The base is the lower half of the case of a 2.2 kg plug-in power module, whose body is 340 mm long, 101.6 wide and 41.4 high; the lid leaves a step 6 wide and 4.2 high along the upper right edge. Measured from the rear left lower corner (x right, y forward, z up), it carries a circuit board on ten M3 clinch standoffs at x/y 17.4/18.5, 93.2/18.5, 46.5/32, 47.7/109, 7.5/122, 44.5/183, 87/190, 8.5/252, 32/299.5 and 78/299.5, a handle on a 4 mm pin at 93.4/333.4 that pushes 350 N sideways, and the handle's stop at 93.7/321.2. Lid screws (M2.5) enter at left y 100 and 270, z 34.4, at right y 145 and 290, z 30.2, and at the rear x 6.6, z 4; the lid's tabs lie in the walls' upper edges, at left y 1 to 8.6, 163.5 to 172 and 313.5 to 322, at right y 0 to 6.8, 21.5 to 125.5 and 161 to 169, and two tongues of its front grille, 8 wide and 1 thick, stand in the floor at x/y 26/339.5 and 64/339.5; four lamps shine forward at x 87.9, z 16.6 to 33.1, 5.5 apart, into a light pipe with two 1.8 mm pegs at x 94.5, z 17.6 and 32.1; the handle's latch spring, 14 wide, is held inside the left wall by 2.5 mm rivets at y 293 and 304, z 20.7, and comes out at the front between x 3 and 6.8; 50,000 are needed a year, for dry indoor use.

The part has to be a sliding case, a board carrier and a hinge bearing at once. One channel of 1.0 mm galvanised steel does this, made on a progressive die, with 1 mm bend radii and reliefs where tabs leave a fold. The left wall is 41.4 mm high and the right one 37.2, under the lid's step.

At the hinge the floor is embossed 0.6 mm upwards, 8 mm across. The pin's head can lie in the hollow without touching the bay, and the handle turns on the raised face. The pin bears on the sheet with 350 / (4 × 1) = 88 MPa.

At the front the right wall folds inward and becomes the lamp wall, with four 3.5 mm holes. The side screw holes are countersunk to 4.7 mm, so that heads stay flush in the bay. At the rear a folded tab has a tapped collar, which gives the lid's screw 1.9 mm of thread instead of 1.0.

The model, in FreeCAD:

```python
"""Base."""

import math

import FreeCAD as App
import Part
from FreeCAD import Vector

W = 101.6
H = 41.4
CASE = 340  # length without the handle
T, R, GAP = 1, 1, 0.1  # sheet, inner bend radius, room between base and cover
BEND = R + T  # from an outer face to the start of the radius
RELIEF = 1.2  # width of a bend relief
REBATE_H = 4.2
REBATE_END = 312
LEDGE = H - REBATE_H
LEFT_TABS = [(1, 8.6), (163.5, 172), (313.5, 322)]  # from, to; they lie in notches of the walls
RIGHT_TABS = [(0, 6.8), (21.5, 125.5), (161, 169)]
FRONT_TAB_RELIEF, WALL_DROP = 2.4, 6
LEFT_SCREWS, RIGHT_SCREWS, SCREW_DROP = (100, 270), (145, 290), 7
CASE_SCREW = 2.5
CASE_SEAT, CASE_HOLE, COLLAR = 4.7, 3.3, 0.9  # its countersink and its tapped collar
LEG_W, REAR_SCREW = 13, (6.6, 4)
FRONT_SHOULDER = 38.2
TONGUES, TONGUE_W, FLOOR_END = (26, 64), 8, 342
LAMP_WALL, LAMP_WALL_X, LAMP_WALL_Z = 323, 84.2, (4, 37.7)  # its outer face, its free end, and the room between the claws
HINGE = (93.4, 333.4)
EAR_ROOT = 323.5
BOSS_D, BOSS_H = 8, 0.6  # embossed in the floor: the handle turns on it, the pin's head lies under it
LOWER_CLAW = [(4.5, -4.5), (17.5, 8), (4.5, 3)]
SWING = 78
STOP_REACH = 7
STOP_D = 7.1
PIN_HOLE = 4
LEAF_H = 14
LEAF_RIVETS = (293, 304)
LEAF_GATE = (3, 6.8)
RIVET_HOLE = 2.6
RIVET_HEAD = 4
PCB = 1.6
STANDOFF = 4
STANDOFF_D = 4.2
DECK = STANDOFF + PCB  # top of the main board
PLUG_SUPPORTS = [(17.4, 18.5), (93.2, 18.5)]  # these screws pass through the connector's ears
SUPPORTS = PLUG_SUPPORTS + [(46.5, 32), (47.7, 109), (7.5, 122), (44.5, 183), (87, 190), (8.5, 252), (32, 299.5), (78, 299.5)]
LAMP_X, LAMP_Y, LAMP_HOLE, PEG_X, PEG_Y, PEG_D = 3.6, (11, 16.5, 22, 27.5), 3.5, -3, (12, 26.5), 2
LAMP_HEADER_X = 91.5

X_AXIS, Y_AXIS, Z_AXIS = Vector(1, 0, 0), Vector(0, 1, 0), Vector(0, 0, 1)


def block(x, y, z):
    """A box between three pairs of coordinates."""
    return Part.makeBox(x[1] - x[0], y[1] - y[0], z[1] - z[0], Vector(x[0], y[0], z[0]))


def rounded(box, axis, radius):
    """A box with its edges along an axis filleted."""
    edges = [e for e in box.Edges if abs(e.tangentAt(e.FirstParameter).dot(axis)) > 0.9]
    return box.makeFillet(radius, edges)


def sheet(points, bends, direction):
    """An extruded outline; bends maps the index of a quarter arc's first point to its centre."""
    edges = []
    for k, start in enumerate(points):
        end = points[(k + 1) % len(points)]
        if k in bends:
            centre = bends[k]
            middle = centre + (start + end - centre * 2) * math.sqrt(0.5)
            edges.append(Part.Arc(start, middle, end).toShape())
        else:
            edges.append(Part.LineSegment(start, end).toShape())
    return Part.Face(Part.Wire(edges)).extrude(direction)


def folded(corner, end, z):
    """An upright sheet bent once, from its outer corner to the ends of its two legs."""
    (x, y), (u, v) = corner, end
    sx, sy = math.copysign(1, u - x), math.copysign(1, v - y)
    centre = Vector(x + sx * BEND, y + sy * BEND, z[0])
    outline = [
        (x, v),
        (x, y + sy * BEND),
        (x + sx * BEND, y),
        (u, y),
        (u, y + sy * T),
        (x + sx * BEND, y + sy * T),
        (x + sx * T, y + sy * BEND),
        (x + sx * T, v),
    ]
    return sheet([Vector(px, py, z[0]) for px, py in outline], {1: centre, 5: centre}, Vector(0, 0, z[1] - z[0]))


def around(middle, size):
    return middle - size / 2, middle + size / 2


def countersunk(position, direction, hole, seat):
    """The room of a screw or rivet with a 90 degree head in a wall."""
    return Part.makeCylinder(hole / 2, T, position, direction).fuse(
        Part.makeCone(seat / 2, 0, seat / 2, position, direction)
    )


claw_start, claw_end = (Vector(*point) for point in LOWER_CLAW[:2])
claw_dir = (claw_end - claw_start).normalize()
stop_local = claw_start + claw_dir * STOP_REACH + claw_dir.cross(Vector(0, 0, STOP_D / 2))
STOP = tuple(App.Placement(Vector(*HINGE), App.Rotation(Z_AXIS, -SWING)).multVec(stop_local))[:2]

mid, eye = T / 2, REAR_SCREW[1] - T - GAP * 2
rear_tab, front_tab = (BEND, REAR_SCREW[1] + eye), (BEND, FRONT_SHOULDER)
rear_root, front_root, lamp_root = T + GAP + BEND, CASE - BEND, LAMP_WALL - BEND

profile = [
    (0, H),
    (0, BEND),
    (BEND, 0),
    (W - BEND, 0),
    (W, BEND),
    (W, LEDGE),
    (W - T, LEDGE),
    (W - T, BEND),
    (W - BEND, T),
    (BEND, T),
    (T, BEND),
    (T, H),
]
left, right = Vector(BEND, 0, BEND), Vector(W - BEND, 0, BEND)
base = sheet([Vector(x, 0, z) for x, z in profile], {1: left, 3: right, 7: right, 9: left}, Vector(0, CASE, 0))

# Notches for the cover's tabs
for k, (a, b) in enumerate(LEFT_TABS):
    room = (T, GAP * 4, FRONT_TAB_RELIEF + RELIEF)[k]
    base = base.cut(block((0, T), (a - room, b + min(room, FRONT_TAB_RELIEF)), (H - T, H)))
for a, b in RIGHT_TABS:
    base = base.cut(block((W - T, W), (a - GAP * 4, b + GAP * 4), (LEDGE - T, H)))

# The right wall drops, and turns inward as the lamp wall
base = base.cut(block((W - T, W), (REBATE_END, CASE), (LEDGE - WALL_DROP, H)))
base = base.cut(block((HINGE[0], W), (lamp_root, CASE), (0, H)))
base = base.cut(block((W - BEND, W), (lamp_root - T, CASE), (0, LAMP_WALL_Z[0])))
base = base.fuse(folded((W, LAMP_WALL), (W - 2 * BEND, lamp_root - T), (LAMP_WALL_Z[0], LEDGE - WALL_DROP)))
lamp_wall = block((LAMP_WALL_X, W - BEND - T / 2), (LAMP_WALL - T, LAMP_WALL), LAMP_WALL_Z)
base = base.fuse(rounded(lamp_wall, Y_AXIS, 1))
for x, rows, d in ((LAMP_X, LAMP_Y, LAMP_HOLE), (PEG_X, PEG_Y, PEG_D)):
    for y in rows:
        base = base.cut(Part.makeCylinder(d / 2, T, Vector(LAMP_HEADER_X - x, LAMP_WALL - T, DECK + y), Y_AXIS))

# Hinge ear, and the floor under the front grille
floor = block((LEAF_GATE[1] + RELIEF, HINGE[0]), (EAR_ROOT, FLOOR_END), (0, T))
base = base.fuse(rounded(floor, Z_AXIS, 1.5))
base = base.fuse(block((HINGE[0], W - BEND), (REBATE_END, HINGE[1]), (0, T)))
base = base.fuse(Part.makeCylinder(W - T / 2 - HINGE[0], T, Vector(*HINGE, 0)))
base = base.fuse(Part.makeCone(BOSS_D / 2 + BOSS_H, BOSS_D / 2, BOSS_H, Vector(*HINGE, T)))
base = base.cut(Part.makeCone(BOSS_D / 2 + BOSS_H, BOSS_D / 2, BOSS_H, Vector(*HINGE, 0)))

# Screw tab behind the grille's leg
base = base.cut(block((0, LEG_W + GAP * 4), (0, rear_root + RELIEF), (0, BEND)))
base = base.cut(block((0, T), (0, rear_root), (0, rear_tab[1])))
base = base.cut(block((0, T), (0, rear_root + T / 2), (rear_tab[1], rear_tab[1] + RELIEF)))
base = base.fuse(folded((0, T + GAP), (REAR_SCREW[0], rear_root + T), rear_tab))
base = base.fuse(Part.makeCylinder(eye, T, Vector(REAR_SCREW[0], T + GAP, REAR_SCREW[1]), Y_AXIS))

# Tab that shuts the gap round the latch spring
base = base.cut(block((0, LEAF_GATE[1] + RELIEF), (front_root - RELIEF, CASE), (0, BEND)))
base = base.cut(block((0, T), (front_root, CASE), (0, front_tab[1])))
base = base.cut(block((0, T), (front_root - T / 2, CASE), (front_tab[1], front_tab[1] + RELIEF)))
base = base.fuse(folded((0, CASE), (LEAF_GATE[1] - GAP * 2, front_root - T), front_tab))
base = base.cut(block(LEAF_GATE, (front_root, CASE), around(H / 2, LEAF_H + T)))

# Holes in the floor
for points, d in ((SUPPORTS, STANDOFF_D), ([HINGE], PIN_HOLE), ([STOP], STOP_D)):
    for x, y in points:
        base = base.cut(Part.makeCylinder(d / 2, T + BOSS_H, Vector(x, y, 0)))
for x in TONGUES:
    slot = block(around(x, TONGUE_W + 0.6), around(CASE - mid, T + 0.4), (0, T + BOSS_H))
    base = base.cut(rounded(slot, Z_AXIS, 0.3))

# Countersinks in the side walls
for y in LEFT_SCREWS:
    base = base.cut(countersunk(Vector(0, y, H - SCREW_DROP), X_AXIS, CASE_HOLE, CASE_SEAT))
for y in RIGHT_SCREWS:
    base = base.cut(countersunk(Vector(W, y, LEDGE - SCREW_DROP), -X_AXIS, CASE_HOLE, CASE_SEAT))
for y in LEAF_RIVETS:
    base = base.cut(countersunk(Vector(0, y, H / 2), X_AXIS, RIVET_HOLE, RIVET_HEAD))

# Tapped collar in the sheet behind the outer skin
collar = Vector(REAR_SCREW[0], 2 * T + GAP + COLLAR, REAR_SCREW[1])
base = base.fuse(Part.makeCylinder((CASE_SCREW + T) / 2, COLLAR, collar, -Y_AXIS))
base = base.cut(Part.makeCylinder(CASE_SCREW / 2, COLLAR + T, collar, -Y_AXIS))

result = base.removeSplitter()
Part.show(result)
```
